- Job: hold 96 liquid samples of 2 mL each, to the brim, in round wells. 500,000 needed a year.
- Datum: centre of the footprint, on the base plane.
- Nest: footprint 127.76 x 85.48 mm; flange 2.41 mm high.
- Pipettes: 12 x 8 wells at 9 mm pitch, centred on the datum; tips must collect the last drops.
- Closures: round plugs 8.5 mm across and 4 mm long, or 0.1 mm film.
- Centrifuge pad: top at 1.5 mm, within 111 x 75 mm. Load: 4,000 x g with 230 g of liquid.
- Below 6 mm, only the wells and what joins them may enter that field.
- Identical plates stack on top without touching the film.
- Grippers press the long sides with 15 N.
- Room: 50 mm high; 120 g empty.
- Conditions: -80 to 121 °C, water, ethanol, bleach; clean sample contact.

Two millilitres on a 9 mm grid leaves no room for separate well walls, so neighbours share one, 0.65 mm thick just below the mouths. The 8.35 mm bores taper to round floors and hold 2.04 mL. Their 8.5 mm mouths lead the plugs in. A plug pushed 4 mm deep displaces 0.22 mL, so fill a well to 1.8 mL at most, not 2 mL, before plugging it. The same limit holds for freezing under film, as ice takes 9% more room: 1.8 mL becomes 1.96 mL, but 2 mL would become 2.18 mL and overflow. Plugs leave only 1.82 mL, so freeze at most 1.6 mL under them, which becomes 1.74 mL; 1.8 mL would push them out.

Medical polypropylene stands the autoclave and keeps the mass to 108 g. Injection moulding forms everything in one straight pull; hollows from below avoid thick plastic between the wells.

In the centrifuge, plate and liquid press with 0.338 kg x 4,000 x 9.81 = 13.3 kN. A 3.77 mm flat under each dome, 1.5 mm above the base, spreads this over 1,072 mm², or 12.4 MPa on average.

Ribs tie the 1.5 mm skirt to the wells against the gripper and, below 6 mm, stay outside the pad's field. Their feet also carry a stacked plate: a 0.8 mm recess locates it, and its flats clear the 0.5 mm rims below by 0.2 mm.

The model, in build123d:

```python
"""Plate."""

from math import radians, sqrt, tan
from build123d import *

LENGTH, WIDTH, HEIGHT = 127.76, 85.48, 44.3
FLANGE_H, FLANGE_R = 2.41, 3.2
LIP, GROOVE_W = 0.8, 1  # a groove cores the foot, leaving a lip outside and one under the skirt
BRIDGE_W = 3  # solid foot across the groove, under each rib and at each gate
RECESS_H, STACK_PLAY = 0.8, 0.3  # takes the deck of the plate below, with this play a side
DECK_L, DECK_W, DECK_R = 121.2, 79.7, 2.5
WALL, DRAFT, EDGE_R = 1.5, 1.5, 0.3
NOTCH, LEDGE_Z = 6.8, 34  # corners H1 and H12
EJECTOR_D, EJECTOR_X, EJECTOR_YS = 3, 57, (-18, 0, 18, 36)  # on the end margins
LAND_EJECTOR_D, EJECTOR_DEPTH = 2.5, 0.05  # one on each land between four wells
COLUMNS, ROWS, PITCH = 12, 8, 9
MOUTH_D, CREST_D, RIM_D = 8.5, 9.2, 9.8
RIM_H, RIM_R = 0.5, 1
BORE_D, LEAD_IN = 8.35, 0.5  # the mouth narrows to the bore over this depth; shared walls are 0.65 or more below it
WELL_DEPTH, WELL_DRAFT, WELL_WALL = 41.8, 0.5, 0.8  # 2.04 mL to the brim
FLAT_Z, FLAT_CUT = 1.5, 0.4  # each dome's pole is cut to a flat: it bears on a centrifuge carrier's pad, and clears a film in a stack
WEB_W, WEB_Z, WEB_DRAFT = 5.4, 3.5, 1  # the wall that two wells share, round at its lower end
DECK_Z, FLOOR_Z = HEIGHT - RIM_H, HEIGHT - WELL_DEPTH
H1_X = -(COLUMNS - 1) * PITCH / 2
RIB_T, RIB_DRAFT = 1.4, 0.5  # at the deck
END_RIBS, END_RIB_PITCH = 3, 3 * PITCH
ROOT_W = 7.2  # a wider web, which an end rib meets squarely
GUSSET_T, GUSSET_Z = 0.9, 41
HALF_RIB_X, HALF_RIB_Z = PITCH / 2, 23
RELIEF, RELIEF_Z, RELIEF_R = (111.4, 75.4), 7, 1  # the ribs keep the SBS room of 111 x 75 clear round the domes
GATE_X, GATE_Y = COLUMNS * PITCH / 4, (WIDTH + DECK_W + 2 * STACK_PLAY) / 4
GATE_SEAT_D, GATE_SEAT_DEPTH = 2.2, 0.1
WELLS = GridLocations(PITCH, PITCH, COLUMNS, ROWS).locations
GATES = GridLocations(2 * GATE_X, 2 * GATE_Y, 2, 2).locations
SIDE_RIB_XS = [H1_X + column * PITCH for column in range(1, COLUMNS, 2)]  # the even columns


def block(inset):
    """The drafted body with its two notches: the outside, or the room one wall further in."""
    with BuildPart() as body:
        with BuildSketch(Plane.XY.offset(RECESS_H)):
            RectangleRounded(DECK_L - 2 * inset, DECK_W - 2 * inset, DECK_R - inset)
        extrude(amount=DECK_Z - inset - RECESS_H)
        with BuildSketch(Plane.XY.offset(LEDGE_Z - inset)):
            with Locations((-DECK_L / 2, -DECK_W / 2), (DECK_L / 2, -DECK_W / 2)):
                side = NOTCH * sqrt(2) + 2 * inset
                Rectangle(side, side, rotation=45)
        extrude(amount=HEIGHT - LEDGE_Z, mode=Mode.SUBTRACT)
        draft(body.faces().filter_by(Axis.Z, reverse=True), Plane.XY.offset(DECK_Z), DRAFT)
    return body.part


def half_u(width, foot_z, taper):
    """Half of a tapered U that hangs from the foot of the lead-in: the section of wells, webs and gussets."""
    top_z = HEIGHT - LEAD_IN
    bowl_r = (width / 2 - (top_z - foot_z) * tan(radians(taper))) / tan(radians(45 - taper / 2))
    with BuildSketch(Plane.XZ) as half:
        with BuildLine():
            bowl = JernArc((0, foot_z), (1, 0), bowl_r, 90 - taper)
            Polyline(bowl @ 1, (width / 2, top_z), (0, top_z), bowl @ 0)
        make_face()
    return half.sketch


def bore():
    """The inside of a well: lead-in, taper and U-bottom."""
    with BuildPart() as room:
        revolve(half_u(BORE_D, FLOOR_Z, WELL_DRAFT), Axis.Z)
        with Locations((0, 0, HEIGHT - LEAD_IN / 2)):
            Cone(BORE_D / 2, MOUTH_D / 2, LEAD_IN)
    return room.part


def tube():
    """The outside of a well: its wall thickens round the dome, toward the flat."""
    with BuildPart() as body:
        revolve(half_u(BORE_D + 2 * WELL_WALL, FLAT_Z - FLAT_CUT, WELL_DRAFT), Axis.Z)
        split(bisect_by=Plane.XY.offset(FLAT_Z))
    return body.part.rotate(Axis.Z, 45)


def rim():
    """A low sealing rim with a flat crest and a rounded outside."""
    with BuildPart() as ring:
        with BuildSketch(Plane.XZ):
            with BuildLine():
                side = RadiusArc((CREST_D / 2, HEIGHT), (RIM_D / 2, DECK_Z), RIM_R)
                Polyline(side @ 1, (0, DECK_Z), (0, HEIGHT), side @ 0)
            make_face()
        revolve(axis=Axis.Z)
    return ring.part.rotate(Axis.Z, 45)


def web(width, foot_z, taper, length):
    """A tapered web along y that hangs from the deck, round at its lower end."""
    with BuildPart() as bar:
        extrude(half_u(width, foot_z, taper), length / 2, both=True)
        mirror(about=Plane.YZ)
    return bar.part


def rib(length):
    """A tapered rib along y, from the deck down to the stacking recess."""
    with BuildPart() as blade:
        with BuildSketch(Plane.XZ):
            with Locations((0, DECK_Z)):
                Trapezoid(RIB_T, DECK_Z - RECESS_H, 90 - RIB_DRAFT, rotation=180, align=(Align.CENTER, Align.MIN))
        extrude(amount=length / 2, both=True)
    return blade.part


def relief():
    """The room that the ribs leave round the domes."""
    with BuildPart() as room:
        with BuildSketch(Plane.XY.offset(RECESS_H)):
            Rectangle(*RELIEF)
        extrude(amount=RELIEF_Z - RECESS_H, taper=DRAFT)
        fillet(room.edges().group_by(Axis.Z)[-1], RELIEF_R)
    return room.part


def underside():
    """The hollow under the deck, round the wells and between the ribs."""
    with BuildPart() as root:
        extrude(half_u(ROOT_W, WEB_Z, WEB_DRAFT), PITCH / 2, both=True)
    with BuildPart() as room:
        add(block(WALL))
        # side ribs, whose feet rest on the deck below in a stack, and the half-height pair
        with GridLocations(0, ROWS * PITCH, 1, 2):
            with Locations([(x, 0) for x in SIDE_RIB_XS]):
                add(rib(PITCH), mode=Mode.SUBTRACT)
            with Locations((HALF_RIB_X, 0)):
                add(web(RIB_T, HALF_RIB_Z, RIB_DRAFT, PITCH), mode=Mode.SUBTRACT)
        # end ribs, between the rows
        with GridLocations((COLUMNS + 1) * PITCH, END_RIB_PITCH, 2, END_RIBS):
            add(rib(2 * PITCH), rotation=(0, 0, 90), mode=Mode.SUBTRACT)
        add(relief())
        # gussets under the deck, between each pair of columns
        with GridLocations(2 * PITCH, ROWS * PITCH, COLUMNS // 2, 2):
            add(web(GUSSET_T, GUSSET_Z, RIB_DRAFT, PITCH), mode=Mode.SUBTRACT)
        # shared walls and rib roots, which blunt the crevices between the tubes
        with GridLocations(PITCH, 0, COLUMNS, 1):
            add(web(WEB_W, WEB_Z, WEB_DRAFT, (ROWS - 1) * PITCH), mode=Mode.SUBTRACT)
        with GridLocations(0, PITCH, 1, ROWS):
            add(web(WEB_W, WEB_Z, WEB_DRAFT, (COLUMNS - 1) * PITCH), rotation=(0, 0, 90), mode=Mode.SUBTRACT)
        with PolarLocations(-H1_X, 2), GridLocations(0, END_RIB_PITCH, 1, END_RIBS):
            add(root.part, mode=Mode.SUBTRACT)
        with Locations(WELLS):
            add(tube(), mode=Mode.SUBTRACT)
        # stacking recess
        with BuildSketch(Plane.XY.offset(RECESS_H)):
            RectangleRounded(DECK_L + 2 * STACK_PLAY, DECK_W + 2 * STACK_PLAY, DECK_R + STACK_PLAY)
        extrude(amount=-RECESS_H, taper=-DRAFT)
    return room.part


def groove():
    """The groove under the flange, broken by its bridges."""
    with BuildPart() as room:
        for inset, taper, mode in ((LIP, DRAFT, Mode.ADD), (LIP + GROOVE_W, -DRAFT, Mode.SUBTRACT)):
            with BuildSketch():
                RectangleRounded(LENGTH - 2 * inset, WIDTH - 2 * inset, FLANGE_R - inset)
            extrude(amount=RECESS_H, taper=taper, mode=mode)
        with BuildSketch():
            with Locations([(x, 0) for x in (*SIDE_RIB_XS, -GATE_X, GATE_X)]):
                Rectangle(BRIDGE_W, WIDTH)
            with GridLocations(0, END_RIB_PITCH, 1, END_RIBS):
                Rectangle(LENGTH, BRIDGE_W)
        extrude(amount=RECESS_H, mode=Mode.SUBTRACT)
    return room.part


with BuildPart() as plate:
    with BuildSketch():
        RectangleRounded(LENGTH, WIDTH, FLANGE_R)
    extrude(amount=FLANGE_H, taper=DRAFT)
    add(block(0))
    fillet(plate.edges().filter_by_position(Axis.Z, FLANGE_H - EDGE_R, HEIGHT).filter_by(Plane.XY), EDGE_R)
    add(groove(), mode=Mode.SUBTRACT)
    # gate seats
    with BuildSketch():
        with Locations(GATES):
            Circle(GATE_SEAT_D / 2)
    extrude(amount=GATE_SEAT_DEPTH, mode=Mode.SUBTRACT)
    # ejector marks
    with BuildSketch(Plane.XY.offset(DECK_Z)):
        with Locations([(x, y) for x in (-EJECTOR_X, EJECTOR_X) for y in EJECTOR_YS]):
            Circle(EJECTOR_D / 2)
        with GridLocations(PITCH, PITCH, COLUMNS - 1, ROWS - 1):
            Circle(LAND_EJECTOR_D / 2)
    extrude(amount=-EJECTOR_DEPTH, mode=Mode.SUBTRACT)
    with Locations(WELLS):
        add(rim())
    add(underside(), mode=Mode.SUBTRACT)
    with Locations(WELLS):
        add(bore(), mode=Mode.SUBTRACT)

result = plate.part
```
